This part joins a lift motor's wound core and both shaft bearings to the airframe, and sheds the core's heat to air drawn along the axis; 500 are needed a year. From the airframe face (z = 0), a 4 mm cover with a 41 mm recess down to z = 2 lies beneath it, then a 0.4 mm screen that may be cut away at the joint; four M6 airframe screws on a 50 mm circle and four M3 cover screws on 80 mm enter at 0, 90, 180 and 270°, the 20 x 37 x 9 bearings start at z = 9 and 41, the upper floating on a spring 1.2 mm high, with a 31.4 mm turning collar between them, and the core (bore 106, key of radius 2.9 reaching in to radius 52.1 at 0°) spans z = 14 to 43.4. It carries 686 N either way and 51.2 N m at up to about 100 °C, and wiring needs the space outside 92 mm diameter below z = 11.

Accurate seats, thin fins and good conduction point to 6061-T6 bar, turned, milled and anodised. Both bearing seats and the core's seat are cut in one chucking, so they share an axis.

The lower seat is 36.97, a press fit against a step of 32 bore. Aluminium outgrows the bearing and frees it near 90 °C, so a 39 x 1.6 circlip groove takes reversed lift. Its diameter is what DIN 472 gives for a 37 bore, +0.25 at most: the ring, 39.8 across when free, grips by 0.8, where a groove of 39.5 would leave it only 0.3. The upper seat is 37.01, to slide, with an O-ring groove against creep.

Four arms 6 thick join the 45 mm column to the rim. Between them 28 fins, 1 thick, reach in to 80 mm diameter; the gaps, 4.4 at the narrowest beside the arms, and corners of radius 2.25 admit a 4 mm cutter.

The core slides over 105.9, with 0.05 a side for adhesive, onto a ledge at z = 14. A 43 mm land with four 9 mm pads stands 0.4 proud, so the airframe screws clamp metal to metal instead of the screen. Their threads are 20 long, in 12 mm bosses.

The model, in CadQuery:

```python
"""Stator carrier."""

import math
import cadquery as cq

EDGE, LEAD_IN = 0.3, 0.5
PITCH = {2: 0.4, 3: 0.5, 4: 0.7, 6: 1}  # ISO 261 coarse threads
DRILL_POINT = 140
COVER_T = 4
SPOKES = 4
MOUNT_PCD = 50
MOUNT_M = 6
COVER_SCREW_PCD = 80
SCREW_M = 3
MESH_T = 0.4
CORE_BORE = 106
SHEETS = 84
SHEET_T = 0.35
STACK_Z = 14
KEY_R = 3
KEY_DEPTH = 1
STACK_H = SHEETS * SHEET_T
STACK_TOP = STACK_Z + STACK_H
BEARING_W = 9
LOWER_BEARING_Z, UPPER_BEARING_Z = 9, 41
SPRING_FITTED = 1.2
O_GROOVE_D = 39.4
O_GROOVE_W = 2
STEP_Z = LOWER_BEARING_Z + BEARING_W
SPRING_Z = UPPER_BEARING_Z - SPRING_FITTED
O_RING_Z = UPPER_BEARING_Z + BEARING_W / 2
CLIP_GROOVE_D = 39  # DIN 472 for a 37 bore, +0.25 at most
CLIP_GROOVE_W = 1.6
CLIP_GROOVE_Z = LOWER_BEARING_Z - CLIP_GROOVE_W
FIN_PLACES, FIN_T, FIN_TIP_D = 32, 1, 80
COLUMN_D, STEP_BORE, MOUTH_D, LAND_D, PAD_D = 44, 32, 37.1, 43, 9
SEAT_D, FLOAT_SEAT_D = 36.97, 37.01  # for the 6904ZZ: P6, tight up to 90 C, and H6
NOSE_D = 40.9
NOSE_Z = 2.2
ARM_W, ARM_END_D, BOSS_D, BAY_R = 6, 88, 12, 2.25
RIM_D, RIM_BORE, LEDGE_D, LEDGE_Z = 105.9, 101, 109, 12
MOUNT_THREAD_L, COVER_THREAD_L = 20, 9
CARRIER_Z = COVER_T + MESH_T
COLUMN_TOP = UPPER_BEARING_Z + BEARING_W


def half_section(*corners):
    """Half of a turned section. A corner is (diameter, z), with a chamfer as third value, or a radius if that is negative."""
    points = [(d / 2, z) for d, z, *_ in corners]
    section = cq.Sketch().polygon(points + points[:1])
    for d, z, size in (corner for corner in corners if len(corner) == 3):
        section.reset().vertices(cq.selectors.NearestToPointSelector((d / 2, z, 0)))
        section = section.chamfer(size) if size > 0 else section.fillet(-size)
    return section.reset()


def turned(*corners):
    return cq.Workplane("XZ").placeSketch(half_section(*corners)).revolve(360, (0, 0, 0), (0, 1, 0))


def point_height(d):
    return d / 2 / math.tan(math.radians(DRILL_POINT / 2))


def drilled_depth(m, thread_l):
    return thread_l + 4 * PITCH[m]


def tapped_hole(m, thread_l):
    """A blind thread with its tap drill, from z = 0 upward."""
    core, depth = m - PITCH[m], drilled_depth(m, thread_l)
    return turned((0, 0), (m, 0), (m, thread_l), (core, thread_l), (core, depth), (0, depth + point_height(core)))


def carrier_land():
    """It reaches through an eye in the mesh, so that the mounting screws clamp carrier and cover metal to metal."""
    return (
        cq.Sketch()
        .circle(LAND_D / 2)
        .parray(MOUNT_PCD / 2, 0, 360, SPOKES)
        .circle(PAD_D / 2)
        .reset()
        .clean()
        .vertices()
        .filter(lambda v: math.hypot(v.X, v.Y) < MOUNT_PCD / 2)
        .fillet(BAY_R)
        .reset()
    )


def carrier_bay():
    """The air way between two arms, with the cooling fins that reach into it from the rim."""
    middle = (ARM_W + RIM_BORE) / 2
    return (
        cq.Sketch()
        .circle(RIM_BORE / 2)
        .circle(COLUMN_D / 2 + LEAD_IN, mode="s")
        .push([(middle, middle)])
        .rect(RIM_BORE, RIM_BORE, mode="i")
        .reset()
        .parray(MOUNT_PCD / 2, 0, 360, SPOKES)
        .circle(BOSS_D / 2, mode="s")
        .reset()
        .parray(RIM_BORE / 2, 0, 360, FIN_PLACES)
        .slot(RIM_BORE - FIN_TIP_D - FIN_T, FIN_T, mode="s")
        .reset()
        .vertices()
        .filter(lambda v: abs(math.hypot(v.X, v.Y) - FIN_TIP_D / 2) > FIN_T)
        .fillet(BAY_R)
        .reset()
    )


KEY_AT_R = CORE_BORE / 2 - KEY_DEPTH + KEY_R
CARRIER_FOOT = [(NOSE_D, NOSE_Z, EDGE), (NOSE_D, CARRIER_Z), (ARM_END_D, CARRIER_Z, EDGE), (ARM_END_D, LEDGE_Z, -1), (LEDGE_D, LEDGE_Z, EDGE)]
CARRIER_HEAD = [(LEDGE_D, STACK_Z), (RIM_D, STACK_Z), (RIM_D, STACK_TOP, LEAD_IN), (COLUMN_D, STACK_TOP), (COLUMN_D, COLUMN_TOP, LEAD_IN)]
CARRIER_BORE = [(FLOAT_SEAT_D, COLUMN_TOP, LEAD_IN), (FLOAT_SEAT_D, SPRING_Z), (STEP_BORE, SPRING_Z), (STEP_BORE, STEP_Z),
                (SEAT_D, STEP_Z), (SEAT_D, LOWER_BEARING_Z, EDGE)]
CARRIER_MOUTH = [(CLIP_GROOVE_D, LOWER_BEARING_Z), (CLIP_GROOVE_D, CLIP_GROOVE_Z), (MOUTH_D, CLIP_GROOVE_Z), (MOUTH_D, NOSE_Z, LEAD_IN)]

land = (
    cq.Workplane("XY", origin=(0, 0, COVER_T))
    .placeSketch(carrier_land().circle(MOUTH_D / 2, mode="s"))
    .extrude(MESH_T)
)
o_groove = cq.Workplane("XY", origin=(0, 0, O_RING_Z)).cylinder(O_GROOVE_W, O_GROOVE_D / 2)
key = cq.Workplane("XY").center(KEY_AT_R + KEY_R, 0).slot2D(4 * KEY_R, 2 * KEY_R).extrude(COLUMN_TOP)

carrier = (
    turned(*CARRIER_FOOT, *CARRIER_HEAD, *CARRIER_BORE, *CARRIER_MOUTH)
    .union(land)
    .cut(o_groove)
    .cut(key)
)

bay = cq.Workplane("XY").placeSketch(carrier_bay()).extrude(COLUMN_TOP)
mount_hole = tapped_hole(MOUNT_M, MOUNT_THREAD_L).translate((MOUNT_PCD / 2, 0, COVER_T))
cover_hole = tapped_hole(SCREW_M, COVER_THREAD_L).translate((COVER_SCREW_PCD / 2, 0, CARRIER_Z))
for tool in (bay, mount_hole, cover_hole):
    for i in range(SPOKES):
        carrier = carrier.cut(tool.rotate((0, 0, 0), (0, 0, 1), i * 360 / SPOKES))

result = carrier
```
